A steel gear pin in a servo is held at both ends by nylon mouldings, which are too soft to take it directly. Design the piece that goes between, the same for both ends: 60,000 a year.

- Pin: 2.0 mm, hardened and ground. It enters 1.55 mm at one end and 1.8 at the other.
- Load: up to 145 N sideways from the gears, in either direction.
- The glass-filled nylon may bear 20 MPa.
- Room in each moulding: 5.5 mm across and 2 mm deep.
- The exposed face stands proud of the nylon: by 0.1 mm where the pin enters 1.55 mm, which is where the 145 N falls, and by 0.2 mm at the pin's other end, which takes under 100 N.
- A steel pinion turns against the exposed face, greased.
- At one end the moulding is lowered over the pin blind, so the pin must find its own way in.
- The pin should not rock, as that adds play to the gears.

The nylon's 20 MPa sets the size. Of the 1.8 mm length, 0.1 stands proud at the 145 N end and 0.2 is chamfer, so 1.5 bears. At 5 mm across that gives 19.3 MPa; at 4 mm across it would be 24. The outer chamfer can't be wider: at 0.3 mm only 1.4 mm would bear, at 20.7 MPa, which is 0.7 over. At the pin's other end, 100 N on 1.4 mm gives only 14 MPa. Brass C360 turns quickly from bar at 60,000 a year and runs well against a greased steel pinion.

The bore is 2.01 mm, so the pin slides in with only 0.01 of play. Its mouth on the exposed face opens in a 0.3 mm funnel, which catches the pin when the moulding comes down blind. The outer edge of the other end has a 0.2 mm chamfer, which is enough to start the bush into its seat. The outside is knurled to hold in the nylon; the program draws it plain. The exposed face is flat and square to the bore, since the pinion turns against it.

The part in CadQuery (millimetres):

```python
"""Centre bush."""

import cadquery as cq

LEAD_IN = 0.3


class Bush:
    """A brass bush for one end of a gear pin."""

    def __init__(self, d, pin_d):
        self.d = d
        self.pin_d = pin_d

    @property
    def bore(self):
        return self.pin_d + BUSH_PLAY


CENTRE_PIN_D = 2.0
BUSH_PLAY = 0.01
CENTRE_BUSH = Bush(5.0, CENTRE_PIN_D)
BUSH_L = 1.8
BUSH_CHAMFER = 0.2  # any wider, and too little of the length bears on the nylon


def revolved(*points):
    """Half a section, as (radius, z), revolved about Z."""
    return cq.Workplane("XZ").polyline(points).close().revolve(360, (0, 0), (0, 1))


size = CENTRE_BUSH

bore, outside = size.bore / 2, size.d / 2
result = revolved(
    (bore + LEAD_IN, 0),
    (outside, 0),
    (outside, BUSH_L - BUSH_CHAMFER),
    (outside - BUSH_CHAMFER, BUSH_L),
    (bore, BUSH_L),
    (bore, LEAD_IN),
)
```
